Each rear corner of a tracked mower's hull needs an upright by which the machine can be craned, and to which the body panels fasten.

Places are y forward and z up, from the ground below the rear body panel's face.

1. It stands against the outside of a 4 mm side plate, whose rear edge is at y = 24 from z = 300 to 560.
2. A floor plate, z = 300 to 304, ends against it from y = -31 to 23. A cross rail ends against it at y = 19 to 60, z = 592 to 647.
3. Sling shackle for 1 t: pin 11 mm, jaw 17 mm wide and 36 mm deep, hung near y = 21, z = 648. Pull 4 kN, up to 45° off upright.
4. The corner panel's M8 screw enters from outside at y = -17, z = 468.
5. A cover begins at y = 66 above z = 620.
6. 300 a year, outdoors.

One flat plate can do all three jobs: lifting eye, end plate for floor and rail, and seat for the panel. It is laser-cut from 10 mm S355 and welded to its neighbours.

The eye is a 42 mm hole. The rim has an outside radius of 43 mm, so at least 22 mm of metal lies round the hole and fits the shackle's depth. The two sides of the eye give 2 × 22 × 10 = 440 mm², and 4 kN straight up loads them to 9 MPa. Leaning 45° sideways, the same pull bends them far harder: 2.8 kN acts at the shackle's bow, up to 21 + 36 = 57 mm above the eye's middle, and 161 N·m on 2 × 22 × 10² / 6 = 733 mm³ makes 220 MPa. With 6 MPa of tension that is 226 MPa, against a yield of 355 MPa. The rail ends against the post at the height of the eye's middle. There it props the post against the sling's sideways pull, but it covers much of the hole's lower half from inside, so the shackle's pin passes above it.

Below, the plate is 96 mm wide, from y = -32 to 64. It laps the side plate by 40 mm, backs the whole end of the floor and stays 2 mm short of the cover.

Ten millimetres also gives the M8 screw a thread 1.25 diameters long, cut straight into the post, so no nut is needed.

CAD program (CadQuery, mm):

```python
"""Rear post."""

import cadquery as cq

POST = 10
STEP_Z = 300
REAR_EYE, REAR_EYE_R, REAR_EYE_D = (21, 648), 43, 42
POST_REAR_Y, POST_SCREW = -32, (-17, 468)


def make_rear_post():
    (y, z), r = REAR_EYE, REAR_EYE_R
    # Corners (y, z, radius)
    corners = [
        (POST_REAR_Y, 280, 8),
        (8, 280, 8),
        (32, STEP_Z + 6, 0),
        (y + r, STEP_Z + 6, 6),
        (y + r, z + r, r),
        (y - r, z + r, r),
        (POST_REAR_Y, 600, 100),
    ]
    post = (
        cq.Workplane("YZ")
        .polyline([c[:2] for c in corners])
        .close()
        .moveTo(*REAR_EYE)
        .circle(REAR_EYE_D / 2)
        .moveTo(*POST_SCREW)
        .circle(8 / 2)
        .extrude(POST / 2, both=True)
    )
    for u, v, radius in corners:
        if radius:
            post = post.edges(cq.selectors.NearestToPointSelector((0, u, v))).fillet(radius)
    return post


result = make_rear_post()
```
